- Left half of the hinge pin in a powered ankle prosthesis. The foot's bracket turns with it; the frame's bush runs on it.
- Datum: the product's middle plane, distances outward.
- Bracket: 12 mm bore, from 10.1 mm to its outer face at 22.4 mm.
- Dry bush: 15 mm bore, from 22.5 to 31.5 mm, held in the frame from 23.5 mm. Load 2.9 kN, swinging 30°.
- A gear sector, 9.5 mm to each side of the middle, passes 6.6 mm from the axis.
- The right half comes as far as the middle. Its M5 screw reaches 9.5 mm beyond.
- An angle sensor reads a magnet, 6 mm across and 4 mm long, on the axis with its face at 31 mm.
- It goes in from outside, through the bush. Sweat. 5 a year.

The sensor and the sweat decide the material. A magnetic steel would draw off the magnet's field. 303 stainless would not, and it turns easily, but its sulphur lets salty sweat pit it, and a pitted journal wears the bush. So the axle is turned from 316, which is non-magnetic too and stands sweat better; it cuts more slowly, which matters little at 5 a year. The right half's journal meets the same sweat, so its designer is asked for 316 as well. The magnet lies in a 6.1 mm pocket, 4 mm deep, flush with the end.

Diameters step up outward, so that the axle passes the bush and stops by its shoulder on the bracket. The waist is 10 mm, 1.6 mm clear of the sector. A short taper leads to the seat, 0.02 mm over its bore for a press fit. The seat begins at 9 mm, still beside the sector's outermost 0.5 mm, and there the gap is only 6.6 − 6.0 = 0.6 mm. The journal is 14.97 mm and runs freely in the bush.

The weakest section is the 12 mm seat at the shoulder. The load acts about 4.85 mm outside it: 2,900 × 4.85 = 14 Nm, and over 167 mm³ that is 84 MPa. Annealed 316 yields at about 200 MPa. An M5 thread, 12 mm deep, takes the screw that draws both halves together.

The part in CadQuery (millimetres):

```python
"""Left axle. It is of 316 stainless steel: non-magnetic, for the encoder's magnet lies sunk in its end, and slow to pit in sweat."""

import cadquery as cq

LEAD_IN = 0.5
SMALL_LEAD_IN = 0.3
PRESS = 0.02  # the seat over its bore in the bracket
SLIP = 0.03
TAP_DRILL = {2: 1.6, 2.5: 2.05, 3: 2.5, 4: 3.3, 5: 4.2, 6: 5, 8: 6.8}
FORK_HALF = 7.7
ANKLE_BUSH = (15, 17, 9)
MAGNET_H = 4
MAGNET_SEAT_D = 6.1
CHEEK_HALF = 22.4
AXLE_HALF = 31
AXLE_D = 12
AXLE_WAIST_D = 10
AXLE_TAPER = 1.3
AXLE_THREAD = 12


def axle_outline():
    """One half of the ankle's axle, from the middle outward: the waist that clears the sector, the seat in the bracket, and the journal."""
    waist, seat, journal = AXLE_WAIST_D / 2, (AXLE_D + PRESS) / 2, (ANKLE_BUSH[0] - SLIP) / 2
    return [(waist - SMALL_LEAD_IN, 0), (waist, SMALL_LEAD_IN), (waist, FORK_HALF), (seat, FORK_HALF + AXLE_TAPER), (seat, CHEEK_HALF), (journal - SMALL_LEAD_IN, CHEEK_HALF), (journal, CHEEK_HALF + SMALL_LEAD_IN),
            (journal, AXLE_HALF - LEAD_IN), (journal - LEAD_IN, AXLE_HALF)]


axle = (
    cq.Workplane("XZ")
    .polyline([(TAP_DRILL[5] / 2, 0), *axle_outline(), (TAP_DRILL[5] / 2, AXLE_HALF)])
    .close()
    .revolve(360, (0, 0), (0, 1))
    .faces("<Z").workplane(origin=(0, 0, 0)).hole(5, AXLE_THREAD)
    .faces(">Z").workplane(origin=(0, 0, 0)).hole(MAGNET_SEAT_D, MAGNET_H)
)

result = axle
```
